This bush steadies a 4.00 mm screwdriver bit turning at up to 1,000 rpm, and keeps air from leaking past it into a chamber at 86 kPa of vacuum below. It drops into a 12 H7 bore; from the bore's upper face, a 0.5 mm cone at 45 degrees starts 9.5 mm down and narrows it to 11 mm, which runs on to 19, and a circlip's underside sits at 2.8. An O-ring of 10 x 1 must seal the outside, its play on the bit may let the point, 139.5 mm down, stray 0.4 mm at most, and the bush must be renewable; 2,000 a year are needed, before spares.

Bearing and seal are one close bore here, so the material must run against steel with little or no oil: phosphor bronze. Bore and outside are turned in one chucking, so that they run true.

The bore is reamed and held between 4.03 and 4.04 mm. At its widest, a gap of 0.02 all round leaks through only about 0.25 mm².

Length decides the point's wander. The bush is 14 mm long, 13.4 between its chamfers, which gives 0.02 + 0.04/13.4 × 123 = 0.39 mm with the widest bore. The 7 mm head alone would allow about 0.8, so a 6.5 mm sleeve carries the bore 7 mm further down. It ends 17 mm down, in the 11 mm bore.

A sleeve of only 4 mm is too short for a reamed bore: with it, the point strays 0.4 mm at a bore of 4.032 already, and 0.50 mm at 4.04.

The head is 11.96 mm across and slides out for renewal. Its lower edge has a 0.5 mm chamfer that lands on the cone, leaving 0.2 mm under the circlip. The O-ring's groove is 10.4 mm across, which squeezes the 1 mm cord by a fifth.

The part in build123d (millimetres):

```python
"""Guide bush. Heights count from its top face, which sits 3 mm below the bore's upper face."""

from build123d import *

LEAD_IN = 0.3  # chamfer of bores and of the ends that enter them
PLAY = 0.04  # of the head in its seat, taken off the head
SQUEEZED_CORD = 0.8
RING_GROOVE_WIDTH = 1.3
SEAT_D = 12.0
SEAT_CONE = 0.5  # its floor stops the bush
BUSH_LENGTH, BUSH_HEAD_LENGTH, SLEEVE_D = 14.0, 7.0, 6.5
BUSH_D, BUSH_BORE_D = SEAT_D - PLAY, 4.03  # reamed over size, since the bought shank is a full 4; held between 4.03 and 4.04
BUSH_GROOVE_D, BUSH_GROOVE_DEPTH = SEAT_D - 2 * SQUEEZED_CORD, 4.0
DOWN = (Align.CENTER, Align.CENTER, Align.MAX)


def rims(part, d, *heights):
    """The round edges of diameter d about the z axis, at these heights."""
    return [e for e in part.edges().filter_by(GeomType.CIRCLE) if abs(2 * e.radius - d) < 1e-3 and any(abs(e.arc_center.Z - z) < 1e-3 for z in heights)]


def half_section(*corners):
    """A sketch in the XZ plane from (diameter, height) corners, to be revolved about z."""
    with BuildSketch(Plane.XZ) as section:
        Polygon(*[(d / 2, z) for d, z in corners], align=None)
    return section.sketch


def ring_section(inner, outer, top, width):
    """The section of a ring groove that starts at the height top and goes down by width."""
    return half_section((inner, top), (outer, top), (outer, top - width), (inner, top - width))


with BuildPart() as bush:
    Cylinder(BUSH_D / 2, BUSH_HEAD_LENGTH, align=DOWN)
    Cylinder(SLEEVE_D / 2, BUSH_LENGTH, align=DOWN)
    Hole(BUSH_BORE_D / 2)
    revolve(ring_section(BUSH_GROOVE_D, SEAT_D, -BUSH_GROOVE_DEPTH, RING_GROOVE_WIDTH), Axis.Z, mode=Mode.SUBTRACT)
    chamfer(rims(bush, BUSH_D, -BUSH_HEAD_LENGTH), SEAT_CONE)
    chamfer(rims(bush, BUSH_D, 0) + rims(bush, SLEEVE_D, -BUSH_LENGTH) + rims(bush, BUSH_BORE_D, 0, -BUSH_LENGTH), LEAD_IN)

result = bush.part
```
